Sealed lower housing for the battery and motors of a pool robot. Origin: centre of the lid joint, z up; mm.
- Lid: 190 × 136, R30; 3.5 mm screws at (0, ±62), (±88, ±46). Its spigot, 149.4 × 97.4 and 9 deep, carries a 3 mm O-ring below a shoulder at z −1.5. Two cheeks, 100 long and 6 deep, stand 0.1 outside the long edges at y ±68 and keep the ring from spreading the long walls.
- Motors Ø36 at (52, 26), (−52, −26) reach z −62.
- Battery 57 × 71 × 38, 0.3 kg, central, on 2.8 of foam; its strap's feet at (0, ±42.5), z −62, take 2.9 mm screws.
- Charge socket: M12, from below at (52, −26). Its rubber cap has a Ø21.3 bore, 4 deep; the tether's eye, Ø6.5, is at (52, 12).
- A foam gasket, 3.2 wide, seats at z −8.7, facing down.
- Below that it passes an opening of 156.4 × 104.4, R26; nothing below z −81.
- 0.3 bar outside; 50,000 a year.

A deep tub with bosses inside and out is a job for injection moulding; ABS holds its shape and takes thread-forming screws.

The walls are 3 mm thick. The corners, R26, are concentric with the motors and clear them by nearly 4 mm at the bottom.

At the top, the bore is stepped to leave 2.25 mm for the 3 mm O-ring, with a lead-in above. The step carries the ring from below and the lid's shoulder holds it from above, so neither mould has an undercut.

Water pressure bends the floor most. Two ribs, 10 mm high, run from wall to wall beside the battery. Each carries about 1.6 N/mm over 98 mm: 1.6 × 98² / 8 = 1,900 N·mm, or some 23 MPa with the floor as its flange. They also locate the battery.

A thickened band under the flange gives the foam gasket its seat. Below the floor, a Ø22 mm ring protects the socket and holds the cap.

CAD program (CadQuery, mm):

```python
"""Pod body. z = 0 lies 95 below the lid joint."""

from math import radians, tan
import cadquery as cq

DRAFT = 1
GAP = 0.3
SIDES = (1, -1)
PUMP_X, PUMP_Y = 52, 26
POD_R, POD_WALL, POD_BOTTOM = 26, 3, 22
POD_FLOOR_Z = POD_BOTTOM + POD_WALL
POD_L, POD_W = 2 * (PUMP_X + POD_R), 2 * (PUMP_Y + POD_R)
LID_L, LID_W, LID_R, LID_Z = 190, 136, 30, 95
GROOVE_W = 4.2
GROOVE_DEPTH = 2.25
GROOVE_TOP = 93.5
SPIGOT_IN = POD_WALL + GAP
BEAD_Z, BEAD_OUT = 86.3, 3.2
LID_SCREWS = [(0, 62), (0, -62), *((x, y) for x in (-88, 88) for y in (-46, 46))]
PORT_AT, PORT_RING_D, PORT_RING_H = (52, -26), 22, 5
CAP_SKIN, TETHER_L = 2, 38
BATTERY = (57, 71, 38)  # with its protection board at one end
STRAP_Y = 42.5
STRAP_Z = 33
MEDIUM = (2.9, 2.3, 3.3, 6.5)
LARGE = (3.5, 2.8, 4, 7.5)


def lean(height, draft=DRAFT):
    return abs(height) * tan(radians(draft))


def facing(z0, z1):
    """A workplane at z0 that faces z1."""
    return cq.Workplane(cq.Plane((0, 0, z0), (1, 0, 0), (0, 0, z1 - z0)))


def post(d, z0, z1, draft=DRAFT):
    """A round boss, pin or hole, d across at z0, that narrows toward z1."""
    return facing(z0, z1).circle(d / 2).extrude(abs(z1 - z0), taper=draft)


def pilot(size, z0, z1):
    """The hole for a thread-forming screw, from its mouth at z0."""
    return post(size[1] + 0.08, z0, z1, DRAFT / 2)


def block(length, width, z0, z1, r=0, draft=DRAFT):
    """A block with corners of radius r, length x width at z0, that narrows toward z1."""
    if draft < 0:
        more = lean(z1 - z0, -draft)
        return block(length + 2 * more, width + 2 * more, z1, z0, r and r + more, -draft)
    outline = cq.Sketch().rect(length, width)
    if r:
        outline = outline.vertices().fillet(r).reset()
    return facing(z0, z1).placeSketch(outline).extrude(abs(z1 - z0), taper=draft)


def pod_form(out, z0, z1, draft=DRAFT):
    """A block that stands off the pod's wall by out."""
    return block(POD_L + 2 * out, POD_W + 2 * out, z0, z1, POD_R + out, draft)


def at(points, form):
    """A copy of the form at each point."""
    return cq.Workplane("XY").pushPoints(points).eachpoint(form.val())


TETHER_AT, TETHER_Z = (PORT_AT[0], PORT_AT[1] + TETHER_L), POD_BOTTOM - PORT_RING_H - CAP_SKIN

flange_z, floor_z, bore = LID_Z - POD_WALL, POD_FLOOR_Z, GROOVE_DEPTH - SPIGOT_IN
straps = [(0, s * STRAP_Y) for s in SIDES]

body = (
    pod_form(0, flange_z, POD_BOTTOM)
    .faces("<Z").edges().fillet(4)
    .union(block(LID_L, LID_W, LID_Z, flange_z, LID_R))
    .union(pod_form(BEAD_OUT, BEAD_Z, flange_z, -DRAFT))
    .union(at(LID_SCREWS, post(LARGE[3], flange_z, LID_Z - 13)))
    .union(at([PORT_AT], post(PORT_RING_D, POD_BOTTOM, POD_BOTTOM - PORT_RING_H)))
    .cut(at([PORT_AT], post(PORT_RING_D - 4, POD_BOTTOM - PORT_RING_H, POD_BOTTOM)))
    .union(at([TETHER_AT], post(MEDIUM[3], POD_BOTTOM, TETHER_Z)))
    .cut(at([TETHER_AT], pilot(MEDIUM, TETHER_Z, POD_BOTTOM)))
    .cut(pod_form(-POD_WALL, LID_Z, floor_z))
)
body = body.edges().filter(lambda e: abs(e.Center().z - floor_z) < 0.01).fillet(1.5)

# the O-ring's bore and its lead-in
body = body.cut(pod_form(bore, LID_Z, GROOVE_TOP - GROOVE_W, DRAFT / 2))
body = body.cut(pod_form(bore + 0.9, LID_Z, LID_Z - 2, 30))

# the battery's cradle, which also stiffens the floor
cradle = [(s * (BATTERY[0] / 2 + GAP + 1), 0) for s in SIDES]
body = body.union(at(cradle, block(2, POD_W - 2 * POD_WALL, floor_z, floor_z + 10)))

body = (
    body.union(at(straps, post(MEDIUM[3], floor_z, STRAP_Z)))
    .cut(at(straps, pilot(MEDIUM, STRAP_Z, floor_z - 0.5)))
    .cut(at(LID_SCREWS, pilot(LARGE, LID_Z, LID_Z - 11)))
    .cut(at([PORT_AT], post(12.2, POD_BOTTOM, floor_z, 0)))  # M12 panel socket
)

result = body
```
